A small 12 V actuator moves a ventilation flap. This pinion sits on its motor shaft and drives the first wheel of a closed, greased gearbox. Distances count from the motor's front face.

- Shaft: steel, 1 mm in diameter, ending at 2.3 mm. The motor's boss around it ends at 0.7 mm.
- Mating wheel: 27 teeth, module 0.25, 20 degrees, profile shift -0.4. Its centre is 4.5 mm from the shaft, and the reduction is 3 to 1. Its teeth are 0.05 mm thinner than nominal at the pitch circle, which gives the pair its backlash. They lie from 1.1 to 2.3 mm and float 0.1 mm either way.
- Once the pinion is on the shaft, a plate with a 4.05 mm hole is passed over it. A second plate starts at 2.5 mm.
- Torque: 1.2 N mm in both directions, at up to 30,000 rpm.
- Temperature: -5 to +45 °C.
- Quantity: 100,000 a year.

The 3 to 1 reduction against 27 teeth gives nine teeth, and the wheel's shift of -0.4 calls for +0.4 here to keep the 4.5 mm centres. That shift also helps the hub: the tooth roots lie at 1.83 mm, which leaves 0.42 mm of steel around the bore. Unshifted teeth would leave 0.32 mm.

The pinion is metal injection moulded in 42CrMo4, so at 100,000 a year no teeth have to be cut. The bore is moulded small and shaved to 0.985 mm, a press fit of 0.015 mm on the shaft. That stretches the bore by 1.5%, more than steel takes elastically, so the part stays unhardened and the hub can yield.

The tooth load is small: 1.2 / 1.125 = 1.1 N.

At 1.4 mm long, the pinion runs from 0.9 mm to the shaft's end. It clears the boss by 0.2 mm and covers the wheel's full face in its middle position. The tips measure 2.95 mm and pass the plate's 4.05 mm hole.

CAD program (OpenSCAD, mm):

```openscad
// Motor pinion. z = 0 is its rear end, 0.9 mm from the motor's front face.

$fn = 96;

MODULE = 0.25;
PINION_Z = 9;
SHIFT = 0.4;
MOTOR_PINION_L = 1.4;
PIN_SEAT = 0.985;

bore = PIN_SEAT;
eps = 0.01;

// Involute function of a pressure angle, in degrees
function involute(a) = tan(a) * 180 / PI - a;

// A 20 degree involute gear with a tooth on +x.
module teeth(count, shift) {
    pitch_r = MODULE * count / 2;
    pressure = 20;
    base_r = pitch_r * cos(pressure);
    root_r = pitch_r + MODULE * (shift - 1.25);
    tip_r = pitch_r + MODULE * (shift + 1);
    half = MODULE * (PI / 2 + 2 * shift * tan(pressure)) / (2 * pitch_r) * 180 / PI
        + involute(pressure);
    start_r = max(base_r, root_r);
    steps = 16;
    flank = [
        for (k = [0 : steps])
            let (r = start_r + (tip_r - start_r) * k / steps,
                 a = involute(acos(base_r / r)) - half)
            [r * cos(a), r * sin(a)]
    ];
    other = [for (k = [steps : -1 : 0]) [flank[k][0], -flank[k][1]]];

    circle(r = root_r);
    for (i = [0 : count - 1])
        rotate(i * 360 / count)
            polygon(concat([[0, 0]], flank, [[tip_r, 0]], other));
}

module pinion() {
    difference() {
        linear_extrude(height = MOTOR_PINION_L)
            teeth(PINION_Z, SHIFT);
        translate([0, 0, -eps])
            cylinder(h = MOTOR_PINION_L + 2 * eps, d = bore);
    }
}

pinion();
```
